A suspension arm on a delivery robot swings on a 16 mm steel pin that sticks out sideways from the chassis. We need the piece that holds this pin in the end of a chassis tube. Measure along the tube's axis from the robot's middle. The aluminium tube is 45 mm outside and 35 mm inside and ends at 150 mm; your piece is welded to it. The arm's bush has a thrust flange that starts at 185 mm: your end face must leave it free to swing, and stop the arm when a side load pushes it inward. The pin is bonded in and also needs a mechanical lock that a fitter can reach from above. Rolling off a kerb bends the pin with 156 N m. Road spray reaches the joint. Each robot has four, so 1,200 a year.

The piece has to pass 156 N m from a 16 mm pin into a 45 mm tube. It is round throughout, so I turn it from 6061-T6, which welds to the aluminium tube.

A 34.8 mm spigot enters the tube by 15.4 mm and centres it for welding. Outside, a 4 mm collar matches the tube's 45 mm, so the weld joins two equal edges. From there it tapers to 30 mm. Even if that 30/16 mm section took the whole moment without the pin's help, it would see 156,000 / 2,436 = 64 MPa, and some 80 at the set screw's hole. The weld softens the alloy for about 25 mm, which takes in that hole, to a yield of some 105 MPa: enough, but only by a factor of 1.3.

The bore is 50 mm long, about three pin diameters, which keeps the couple on the bond low. The outer face stops at 184.6 mm, 0.4 mm short of the bush's flange, so the arm swings freely. A push inward closes that gap, and the flange then bears on the flat face. An M5 thread at 172 mm, from above, takes a set screw through 7 mm of wall. Small chamfers lead the pin in.

The model, in FreeCAD:

```python
"""Pivot boss. Welded into the end of a cross tube; z runs outward from the robot's middle, and x points up."""

import FreeCAD as App
import Part
from FreeCAD import Vector

ARM_T = 24
ARM_Y = 198
PIVOT_D = 16
BOSS_D = 30
BOSS_L = 50
SET_SCREW_Y = 172
CROSS_D, CROSS_WALL, CROSS_HALF = 45, 5, 150  # the tubes that carry the pivots
BOSS_Y1 = ARM_Y - ARM_T / 2 - 1.4
BOSS_Y0 = BOSS_Y1 - BOSS_L


def turned(*corners):
    """Revolves corners (radius, z) about Z."""
    points = [Vector(r, 0, z) for r, z in corners]
    face = Part.Face(Part.makePolygon(points + points[:1]))
    return Part.makeSolid(face.revolve(Vector(0, 0, 0), Vector(0, 0, 1), 360))


BOSS_SPIGOT_R = CROSS_D / 2 - CROSS_WALL - 0.1
PIVOT_BOSS = [(PIVOT_D / 2 + 0.5, BOSS_Y0), (BOSS_SPIGOT_R - 1, BOSS_Y0), (BOSS_SPIGOT_R, BOSS_Y0 + 1), (BOSS_SPIGOT_R, CROSS_HALF), (CROSS_D / 2, CROSS_HALF), (CROSS_D / 2, CROSS_HALF + 4),
              (BOSS_D / 2, CROSS_HALF + 15), (BOSS_D / 2, BOSS_Y1 - 1), (BOSS_D / 2 - 1, BOSS_Y1), (PIVOT_D / 2 + 0.5, BOSS_Y1), (PIVOT_D / 2, BOSS_Y1 - 0.5), (PIVOT_D / 2, BOSS_Y0 + 0.5)]

part = turned(*PIVOT_BOSS)
set_screw = Part.makeCylinder(5 / 2, BOSS_D, Vector(0, 0, SET_SCREW_Y), Vector(1, 0, 0))

result = part.cut(set_screw)
Part.show(result)
```
